The monitor unit stands on an aluminium floor, 595 mm long and 760 mm wide, with its corners cut off at 22 x 22 mm. On the left an equipment box stands back from the floor's edge, and the strip between them needs a low outer wall.

From the floor's long left edge, the box's side is 45 mm in, and it runs the full length. The box's upright corners are folded, with an outer radius of 7 mm. Two M10 lifting-eye screws sit 26 mm in and 30 mm from each end. Their heads are 17.5 mm across and must stay within reach of a key. A drain hole lies 36 mm in. The box's lid reaches out over the strip to the floor's edge, comes down to 117 mm above the floor at its lowest and must lift off freely.

The wall carries no working load, only knocks and the odd hand. It lives in spray and soot. Build 40 a year.

One strip of 3 mm 5052 closes the whole side. It follows the floor's edge and turns in at both ends to meet the box's corners. Four folds of 45° take it round the two cut corners, so the only upright joints are where it meets the box. The box's corners curve away there: ends that stopped at the line of its side would leave a gap of 1.3 mm at the wall's inner face and 7 mm at its outer face. So each end runs 1 mm past that line. That leaves 0.25 mm at the inner face and 6 mm at the outer face, a wedge that the weld fills. It is laser-cut, folded, welded and powder-coated. 5052 folds at a 4 mm inner radius, welds well and stands up to water.

The outer face is flush with the floor's edge. That leaves a channel 42 mm wide beside the box, with both lifting screws and the drain hole inside it. Each screw head stays 12 mm clear of the wall, even at the cut corners, so with the lid off a key goes straight down.

The wall is 80 mm high. It ends 37 mm below the lid's lowest edge, so the lid can be gripped and lifted without touching it.

The model, in build123d:

```python
"""Left tray wall, in the robot's coordinates: x forward, y left, z up.

The floor's left edge is at y = 380, its ends are at x = 25 and 620, and its top is at z = 404.42.
"""

import math
from build123d import *

Z = Vector(0, 0, 1)
SHEET_2 = 1.9
SHEET_3 = 3.04
SHEET_5 = 4.76
PLATE_6 = 6.35
PLATE_10 = 9.53
SEAL_TAPE = 6
BEND_R = {SHEET_2: 2.5, SHEET_3: 4, SHEET_5: 6, SEAL_TAPE: 7, PLATE_6: 12}
HULL_TOP = 352
GASKET_GAP = 2
DECK_Z = HULL_TOP + GASKET_GAP
DECK_TOP = DECK_Z + PLATE_6
MODULE_REAR, MODULE_FRONT, MODULE_HALF, CORNER = 25, 620, 380, 22
MOUNT_H = 31.5
BASE_Z = DECK_TOP + MOUNT_H
BASE_TOP = BASE_Z + PLATE_10
TUB_Z = BASE_TOP + SHEET_3
BOX_Y = 335
END_REACH = 1  # the ends run so far past the line of the box's side, toward its rounded corners


def at_z(z):
    return Plane.XY.offset(z)


def outline(plane, corners):
    """A closed sketch through corners (u, v) or (u, v, radius)."""
    points, runs = [Vector(c[0], c[1]) for c in corners], []
    for k, (p, corner) in enumerate(zip(points, corners)):
        if len(corner) == 2:
            runs.append([p])
            continue
        a, b = (points[k - 1] - p).normalized(), (points[(k + 1) % len(points)] - p).normalized()
        half, r = math.radians(a.get_angle(b)) / 2, corner[2]
        runs.append([p + a * (r / math.tan(half)), p + (a + b).normalized() * (r / math.sin(half) - r), p + b * (r / math.tan(half))])
    with BuildSketch(plane) as sketch:
        with BuildLine():
            for k, run in enumerate(runs):
                if (runs[k - 1][-1] - run[0]).length > 1e-6:
                    Line(runs[k - 1][-1], run[0])
                if len(run) == 3:
                    ThreePointArc(*run)
        make_face()
    return sketch.sketch


def section(plane, path, t):
    """The section of a folded sheet that lies to the left of path."""
    points, r, near, far = [Vector(p) for p in path], BEND_R[t], [], []
    ways = [(b - a).normalized() for a, b in zip(points, points[1:])]
    for k, p in enumerate(points):
        a, b = ways[max(k - 1, 0)], ways[min(k, len(ways) - 1)]
        q, turn = p + Z.cross(a + b) * (t / (1 + a.dot(b))), a.cross(b).Z
        near.append((p.X, p.Y, r + t * (turn > 0)) if a != b else (p.X, p.Y))
        far.append((q.X, q.Y, r + t * (turn < 0)) if a != b else (q.X, q.Y))
    return outline(plane, near + far[::-1])


def deck_plan(inset):
    """The module's outline, with its four cut corners."""
    x0, x1, y = MODULE_REAR + inset, MODULE_FRONT - inset, MODULE_HALF - inset
    half = [(x0, CORNER - y, 8), (x0 + CORNER, -y, 8), (x1 - CORNER, -y, 8), (x1, CORNER - y, 8)]
    return half + [(x, -v, r) for x, v, r in half[::-1]]


with BuildPart() as wall:
    path = [(MODULE_FRONT, BOX_Y - END_REACH), *[c[:2] for c in deck_plan(0)[4:]], (MODULE_REAR, BOX_Y - END_REACH)]
    extrude(section(at_z(TUB_Z), path, SHEET_3), 80)

result = wall.part
```
